Forty times a year we need the forearm of a small robot arm: a housing that joins elbow and wrist and shelters a motor driver, 90 x 64 x 12 mm with plugs on top. Its flat inner face passes the arm's lower link at 5 mm, and the highest screw head on that link at 2.25 mm. The elbow shaft, 24 mm in diameter, is gripped by two pairs of conical locking rings (24 x 28 x 6.3), pressed in by a ring with six M4 screws on a 36 mm circle. The wrist's 25 mm shaft lies 272 mm ahead and 38 mm above it, in two 6805 bearings (25 x 37 x 7). A gear fixes to the inner face round the wrist with six M3 screws on a 43.5 mm circle. On the cover's side an encoder reads the wrist's shaft, held by two M3 screws on a circle of the same size. Three 3 mm cables run from the driver to the wrist through a grommet in the inner face, which needs a 10 mm hole. The elbow gives up to 57 N m, and a side knock can bend the forearm with 43 N m at the elbow. A sheet cover closes the outer side in rain.

Light and stiff means a shallow box. I mill it from aluminium 6061 plate as a tray, 36 mm deep and open on the cover's side, with walls and floor 2.5 mm thick. At 40 a year this beats paying for casting tools, and the bearing seats come out of the same machine.

The side knock is the critical load, because it passes from the walls through the floor into the elbow's hub. The floor is therefore 6 mm thick from the tail to 32 mm ahead of the shaft. Plate stress falls with the square of thickness, so 2.5 mm would see (6 / 2.5)² = 5.8 times as much.

The elbow's hub is 44 mm across and 18 high. Its 28 mm seat for the locking rings is 14 mm deep, which leaves room for the pressing ring's spigot. The wrist's boss, 50 mm across and 22 high, holds a bearing at each end, 15 mm apart at their centres. Two posts support the cover between the walls.

CAD program (FreeCAD, mm):

```python
"""Forearm. The elbow shaft turns about the y axis; x points ahead to the wrist, z up. y = 0 is the middle of the lower link, so the inner face lies at y = 35 and the cover's side at y = 71."""

import math
import FreeCAD as App
import Part
from FreeCAD import Vector

ENCODER_CIRCLE = 43.5
JOINT_BORE = 34
LOCK_RING = (24, 28, 6.3)
LOCK_Y = 39
LOCK_CIRCLE = 36
FORE_RISE, WRIST, FORE_H, FORE_TAIL, FORE_LOBE = 18, (272, 38), 76, -62, 33
FORE_Y = (35, 71)
FORE_WALL = 2.5
FORE_HUB = 18
FORE_HUB_D = 44
FORE_BOSS = 22
FORE_ROOT_T, FORE_ROOT_END, FORE_ROOT_R = 6, 32, 5  # the thick floor round the hub carries side loads on the gripper from the walls into the elbow shaft
FORE_DRIVER_SCREWS = ((77, 66), (158, 10))
FORE_GROMMET = (185, 28)
FORE_POSTS, FORE_CORNERS = ((45, 22), (205, 57)), ((305, 5), (305, 71), (-57, 71))
PITCH_ANGLE = -59
PITCH = {2.5: 0.45, 3: 0.5, 4: 0.7, 5: 0.8, 6: 1, 8: 1.25, 12: 1, 22: 1.5}
CLEAR = {2.5: 2.9, 3: 3.4, 4: 4.5, 5: 5.5, 6: 6.6, 8: 9}
BEARING = {"688": (8, 16, 5), "6001": (12, 28, 8), "6002": (15, 32, 9), "6802": (15, 24, 5), "6804": (20, 32, 7), "6805": (25, 37, 7), "6812": (60, 78, 10), "6902": (15, 28, 7)}
SEAT_PRESS = 0.02
SEAT = {number: (round(outer - SEAT_PRESS / (2 if outer < 20 else 1), 2), width) for number, (_, outer, width) in BEARING.items()}
Y = Vector(0, 1, 0)


def sin(angle):
    return math.sin(math.radians(angle))


def cos(angle):
    return math.cos(math.radians(angle))


def polar(radius, angle, centre=(0, 0)):
    return centre[0] + radius * cos(angle), centre[1] + radius * sin(angle)


def circle_of(count, diameter, start=0, centre=(0, 0)):
    return [polar(diameter / 2, start + 360 * k / count, centre) for k in range(count)]


def at_y(y, spots):
    return [Vector(x, y, z) for x, z in spots]


def wrap_edges(circles):
    """Tangents and arcs anticlockwise round (x, z, radius); a negative radius is a hollow."""
    normals = []
    for (ax, az, ar), (bx, bz, br) in zip(circles, circles[1:] + circles[:1]):
        normals.append(math.degrees(math.atan2(bz - az, bx - ax) + math.asin((ar - br) / math.hypot(bx - ax, bz - az))) - 90)
    edges = []
    for k, (x, z, r) in enumerate(circles):
        start, stop, (bx, bz, br) = normals[k - 1], normals[k], circles[(k + 1) % len(circles)]
        sweep = (stop - start) % 360 - 360 * (r < 0)
        arc = at_y(0, [polar(r, start + sweep * f, (x, z)) for f in (0, 0.5, 1)])
        line = at_y(0, [polar(r, stop, (x, z)), polar(br, stop, (bx, bz))])
        edges += [Part.Arc(*arc).toShape(), Part.LineSegment(*line).toShape()]
    return edges


def wrap(*circles):
    return Part.Face(Part.Wire(wrap_edges(list(circles))))


def side(face, y0, y1):
    """Extrudes a face in the xz plane from y0 to y1."""
    return face.translated(Y * y0).extrude(Y * (y1 - y0))


def pins(spots, way, diameter, length):
    return [Part.makeCylinder(diameter / 2, length, spot, way) for spot in spots]


def holes(part, spots, way, diameter, depth):
    return part.cut(pins(spots, way, diameter, depth))


def mouths(part, spots, way, diameter, size):
    """Lead-in chamfers or countersinks of 90 degrees on holes."""
    return part.cut([Part.makeCone(diameter / 2 + size, diameter / 2, size, spot, way) for spot in spots])


def tapped(part, spots, way, size, depth):
    """Blind threads, with the tap drill two pitches deeper."""
    part = holes(part, spots, way, size, depth)
    return holes(part, spots, way, round(size - PITCH[size], 1), depth + 2 * PITCH[size])


def seat(part, spot, way, diameter, depth):
    """A bore with its lead-in."""
    part = holes(part, [spot], way, diameter, depth)
    return mouths(part, [spot], way, diameter, 0.5)


LOCK_SCREWS = circle_of(6, LOCK_CIRCLE)
PITCH_GEAR_SCREWS = circle_of(6, ENCODER_CIRCLE, PITCH_ANGLE - FORE_RISE, WRIST)
PITCH_ENCODER_TURN = PITCH_ANGLE - FORE_RISE + 30


def fore_face(inset, radius):
    nose, top = WRIST[0] + FORE_H / 2 - inset - radius, FORE_H - inset - radius
    tail = FORE_TAIL + 5 + 1.5 * (inset + radius - 5)  # the tail's corner is acute, so a rounder one lies further in
    return wrap((0, 0, FORE_LOBE - inset), (120, -60, -60 - inset), (nose, inset + radius, radius), (nose, top, radius), (tail, top, radius))


near, far = FORE_Y
outer, width = SEAT["6805"]
hollow = fore_face(FORE_WALL, 14)
deep = side(hollow, near + FORE_WALL, far).common(
    Part.makeBox(WRIST[0] + FORE_H - FORE_ROOT_END, far - near, 2 * FORE_H, Vector(FORE_ROOT_END, near, -FORE_H))
)
root_corners = [e for e in deep.Edges if abs(e.CenterOfMass.x - FORE_ROOT_END) < 0.01 and e.BoundBox.YLength > 1]
deep = deep.makeFillet(FORE_ROOT_R, root_corners)

part = side(fore_face(0, 5), near, far)
part = part.cut(side(hollow, near + FORE_ROOT_T, far))
part = part.cut(deep).removeSplitter()
part = part.fuse(
    pins(at_y(near, [(0, 0)]), Y, FORE_HUB_D, FORE_HUB)
    + pins(at_y(near, [WRIST]), Y, 50, FORE_BOSS)
    + pins(at_y(near, FORE_POSTS), Y, 9, far - near)
).removeSplitter()
part = holes(part, [Vector(0, near, 0)], Y, LOCK_RING[0] + 0.02, FORE_HUB)
part = seat(part, Vector(0, near + FORE_HUB, 0), -Y, LOCK_RING[1], near + FORE_HUB - LOCK_Y)
part = tapped(part, at_y(near + FORE_HUB, LOCK_SCREWS), -Y, 4, 11.5)
part = seat(part, Vector(WRIST[0], near, WRIST[1]), Y, outer, width)
part = seat(part, Vector(WRIST[0], near + FORE_BOSS, WRIST[1]), -Y, outer, width)
part = holes(part, at_y(near, [WRIST]), Y, JOINT_BORE, far - near)
part = tapped(part, at_y(near, PITCH_GEAR_SCREWS), Y, 3, 8)
part = tapped(part, at_y(near + FORE_BOSS, circle_of(2, ENCODER_CIRCLE, PITCH_ENCODER_TURN, WRIST)), -Y, 3, 6)
part = tapped(part, at_y(far, FORE_POSTS + FORE_CORNERS), -Y, 3, 8)
part = holes(part, at_y(near, FORE_DRIVER_SCREWS), Y, CLEAR[3], FORE_WALL)
part = holes(part, at_y(near, [FORE_GROMMET]), Y, 10, FORE_WALL)

result = part.removeSplitter()
Part.show(result)
```
